Please design the cap over the tail of our motor. It covers a spinning magnet, holds the pick-up coil round it, and must carry the coil's magnetic flux from one pole plate to the other.

Heights count outward from its seat, the floor of a recess 63.4 mm across and 2 mm deep. The two steel pole plates are 44.6 mm across. Their outer faces lie at 3.7 and 12.5 mm, and they are bonded in. On the axis a turning screw head reaches 12.3 mm. Two M3 screws with 6 mm heads hold the cap at radius 28, at 15° and 150°. Under each head lies a toothed washer, also 6 mm across, which bonds the cap to the motor's protective earth. The coil's leads leave sideways at -67.5°, at a height of 7.8 mm, through a grommet made for a 5.2 mm hole.

The cap is the outermost part of the motor, so it takes the knocks. We build 20,000 motors a year with one each.

Because the cap is part of the magnetic circuit, it has to be steel. Aluminium or plastic would leave the flux to return through air. DC01 draws well, and a flanged cup of 0.6 mm sheet comes off a press complete.

The cup is 46 mm outside, so its 44.8 mm bore leaves only 0.1 mm round the pole plates. The inside corner has a 1.4 mm radius, and the first plate seats on it. The cup is 14 mm high overall, which leaves 1.1 mm between the turning screw head and the floor.

The blank is about 78 mm across, plus a little for trimming, so the draw ratio is about 78/46 = 1.7, within one draw for this steel. A restrike sharpens the radius at the flange to 1.8 mm, and the 6 mm screw heads and washers just clear it. The flange is trimmed to 63 mm and pierced with two 3.4 mm holes. The lead hole goes through the wall. Paint keeps off rust, and the toothed washers bite through it to earth the cap.

The part in build123d (millimetres):

```python
"""Sensor cap. The outside of its closed end is z = 0 and z runs toward the motor, so the seat is z = 14 and a height in the brief is 14 - z. Seen from outside, angles run clockwise."""

from math import cos, radians, sin
from build123d import *

CAP_D, CAP_HIGH, CAP_EDGE = 46, 12, 2
CAP_HOLE_ANGLE, CAP_HOLE_UP, CAP_HOLE = -67.5, 6.2, 5.2
M3_CLEAR = 3.4
TIE_R = 28
TIE_ANGLES = (15, 150)  # 135 degrees apart, not opposite each other, so that the cap fits one way
RECESS_DEEP = 2
CAP_SHEET = 0.6
CAP_FLANGE_D = 63
CAP_DRAW_R = 1.8


def polar(radius, angle, z=0):
    return Vector(radius * cos(radians(angle)), radius * sin(radians(angle)), z)


def around(radius, angles):
    return [Pos(polar(radius, a)) * Rot(0, 0, a) for a in angles]


def outline(points, plane=Plane.XZ):
    """A closed sketch; a third number rounds that corner."""
    with BuildSketch() as sketch:
        with BuildLine():
            Polyline([p[:2] for p in points], close=True)
        make_face()
        for x, y, radius in (p for p in points if len(p) == 3):
            fillet(sketch.vertices().sort_by_distance((x, y, 0))[0], radius)
    return plane * sketch.sketch


def radial_plane(angle, z, radius=0):
    return Plane(polar(radius, angle, z), x_dir=polar(1, angle + 90), z_dir=polar(1, angle))


def cap_faces(rim):
    """The outer and the inner face of the drawn cap, from its axis out to rim."""
    top, skin = CAP_HIGH + RECESS_DEEP, CAP_D / 2
    return ([(0, 0), (skin, 0, CAP_EDGE), (skin, top - CAP_SHEET, CAP_DRAW_R), (rim, top - CAP_SHEET)],
            [(0, CAP_SHEET), (skin - CAP_SHEET, CAP_SHEET, CAP_EDGE - CAP_SHEET), (skin - CAP_SHEET, top, CAP_DRAW_R + CAP_SHEET), (rim, top)])


outer, inner = cap_faces(CAP_FLANGE_D / 2)
with BuildPart() as cap:
    revolve(outline(outer + inner[::-1]), Axis.Z)
    with Locations(around(TIE_R, TIE_ANGLES)):
        Hole(M3_CLEAR / 2)
    with BuildSketch(radial_plane(CAP_HOLE_ANGLE, CAP_HOLE_UP)):
        Circle(CAP_HOLE / 2)
    extrude(amount=CAP_D, mode=Mode.SUBTRACT)

result = cap.part
```
